On the left of a toy car, each plain 2 mm axle turns in a 2.2 mm hole in a plywood lug. The hub of a pulley, 4.8 mm across, sits on the axle with its end 4.5 mm from the lug's outer face. A spacer has to fill that way, turning with the axle, so that a sideways knock on the wheel passes through the pulley into the lug; 0.3 mm of play must remain at the lug. A child pushes it on by hand, together with parts that already need 75 N, so it should add almost nothing. It transmits no torque, and 60,000 are used a year.

The gap less the play gives the length, 4.2 mm. Since the piece only passes on a push and rubs lightly on wood, I mould it in soft low-density polyethylene.

The bore's lead-in opens to 2.65 mm, so a 5 mm end face gives a bearing ring 1.2 mm wide. From there the outside tapers by 0.6° to let it leave the mould. The wide end goes against the lug.

Three ribs in the bore, 1.9 mm across over a 2.5 mm land, hold it in place on the axle. In this soft material the push is about 5 N, small beside the other 75. A lead-in at both ends lets the axle find the bore. Both end faces count towards the play, so the gate belongs on the side, where its stub does no harm.

The model, in build123d:

```python
"""Sleeve."""

from math import radians, tan
from build123d import *

PLY = 2.5  # three-ply basswood modelling sheet
WHEEL_W = 14.5
WHEEL_FACE_Y = 48.5
SIDE_Y = 22.25  # middle of each side plate
PRESS_BORE, GUIDE_BORE, LEAD_IN, RAMP = 1.9, 2.05, 0.3, 0.2  # over the ribs
BORE_RIBS, FLUTE_D, FLUTE_R = 3, 1.6, 0.4  # the ribs flow into flutes between them, which spares the hub
SLEEVE_GRIP = 2.5
DRAFT, ROOT_R = 0.6, 0.4  # of the mouldings
AXLE_D = 2
AXLE_CHAMFER = 0.3
END_PLAY = 0.6
HUB_OUT = 2  # a wheel's hub, beyond its inner edge
HUB_END_Y, THRUST_Y = WHEEL_FACE_Y - WHEEL_W - HUB_OUT, SIDE_Y + (PLY + END_PLAY) / 2
PULLEY_W = 4
SLEEVE_D, LONG_SLEEVE_L = 5, HUB_END_Y - THRUST_Y  # on the side that has no pulley
SLEEVE_L = LONG_SLEEVE_L - PULLEY_W


def lean(height):
    """How far a drafted wall moves over this height."""
    return height * tan(radians(DRAFT))


def shape(points):
    """A face from its corners, whichever way round they run."""
    area = sum(a[0] * b[1] - b[0] * a[1] for a, b in zip(points, points[1:] + points[:1]))
    with BuildSketch() as sketch:
        Polygon(*(points if area > 0 else points[::-1]), align=None)
    return sketch.sketch


def section(points, rounded=()):
    """A half section (radius, z), to be revolved about z, with a root radius at some of its corners."""
    with BuildSketch() as sketch:
        add(shape(points))
        if rounded:
            fillet([sketch.vertices().sort_by_distance((*corner, 0))[0] for corner in rounded], ROOT_R)
    return Plane.XZ * sketch.sketch


def ribbed_bore(z0, z1, grip, blind=False):
    """The room for a 2 mm shaft. Its land lies half-way between two lead-ins; a blind one runs on to a seat for the axle's end at z1."""
    land_r, guide_r, seat_r = PRESS_BORE / 2, GUIDE_BORE / 2, AXLE_D / 2 - AXLE_CHAMFER
    land, rib_end = (z1 - grip, z1 - land_r + seat_r) if blind else ((z0 + z1 - grip) / 2, z1)
    way_in = [(0, z0), (guide_r + LEAD_IN, z0), (guide_r, z0 + LEAD_IN), (guide_r, land - RAMP), (land_r, land)]
    beyond = [(land_r, rib_end), (seat_r, z1), (0, z1)] if blind else [(r, z0 + z1 - z) for r, z in way_in[::-1]]
    with BuildPart() as bore:
        revolve(section(way_in + beyond), Axis.Z)
        with BuildSketch(Plane.XY.offset(z0)):
            with PolarLocations(FLUTE_R, BORE_RIBS):
                Circle(FLUTE_D / 2)
        extrude(amount=rib_end - z0)
    return bore.part


length = SLEEVE_L

with BuildPart() as sleeve:
    revolve(section([(0, 0), (SLEEVE_D / 2, 0), (SLEEVE_D / 2 - lean(length), length), (0, length)]), Axis.Z)
    add(ribbed_bore(0, length, SLEEVE_GRIP), mode=Mode.SUBTRACT)

result = sleeve.part
```
